Two round push keys sit side by side on the thumb face of a handheld device, 9.2 mm between centres. With 100,000 devices a year that makes 200,000 keys.

Take the circuit board's front face as datum. A tactile switch stands on it, with a 3.5 mm button whose top is at 7 mm; it travels 0.25 mm at 2.6 N. The housing wall lies from 11.5 to 13.3 mm and has a 7.3 mm hole over each switch. The key goes in from behind before the board is fitted, and must not fall out or hold the switch down when tolerances add up. The thumb should find it without looking.

A key trapped between wall and switch needs no fastening. It is moulded in ABS: a 7 mm button with 0.15 mm of play all round, on a flange 8.2 mm across that can't pass the hole. Neighbouring flanges keep 1 mm apart.

The stem reaches 4.2 mm below the flange's upper face. From the switch to the wall there are 4.5 mm, so 0.3 mm stays free and the wall never presses the switch. The top stands 0.9 mm proud, which the thumb can feel and which exceeds the 0.25 mm travel. Its edge has a 0.8 mm radius.

The underside is hollow round the stem, leaving a 1 mm rim and a 1.3 mm top. But the stem is solid and 2.7 mm thick where it meets the top, twice the top's thickness, so as drawn the visible face sinks in the middle. Before the mould is made, the stem needs a 1.3 mm blind hole from its tip to the level of the top's underside, 5.9 mm deep; that leaves a 0.7 mm wall at its root, about half the top's thickness. Parting under the flange keeps the seam out of sight.

CAD program (CadQuery, mm):

```python
"""Front key.

The solid's z = 0 is the flange's upper face, 11.2 mm in front of the board's front face; Z points to the thumb.
PANEL_FACE, KEY_TOP and BOARD_X count from a plane 9 mm behind the board's front face.
"""

import math
import cadquery as cq

DRAFT = 0.7
GRIP_WALL = 1.8
PANEL_FACE = 22.3
KEY_D = 7
KEY_TOP = 23.2
KEY_FLANGE = (0.6, 0.9)
KEY_FLOAT = 0.3  # between a key's flange and the shell, so that no tolerance holds a switch down
BOARD_X = 8
BOARD_THICK = 1
TACT_HEIGHT = 7


def tan(angle):
    return math.tan(math.radians(angle))


KEY_X = PANEL_FACE - GRIP_WALL - KEY_FLOAT


def key_section(d, height, stem):
    """A round key: its flange bears at z = 0, its stem reaches the switch."""
    r, (lip, flange) = d / 2, KEY_FLANGE
    return [(0, height), (r - height * tan(DRAFT), height), (r, 0), (r + lip, 0), (r + lip, -flange), (r - 1, -flange), (r - 1.1, height - 1.3),
            (1.35, height - 1.3), (1.25, -stem), (0, -stem)]


key = (
    cq.Workplane("XZ")
    .polyline(key_section(KEY_D, KEY_TOP - KEY_X, KEY_X - BOARD_X - BOARD_THICK - TACT_HEIGHT))
    .close()
    .revolve(360, (0, 0, 0), (0, 1, 0))
    .faces(">Z")
    .edges()
    .fillet(0.8)
)

result = key
```
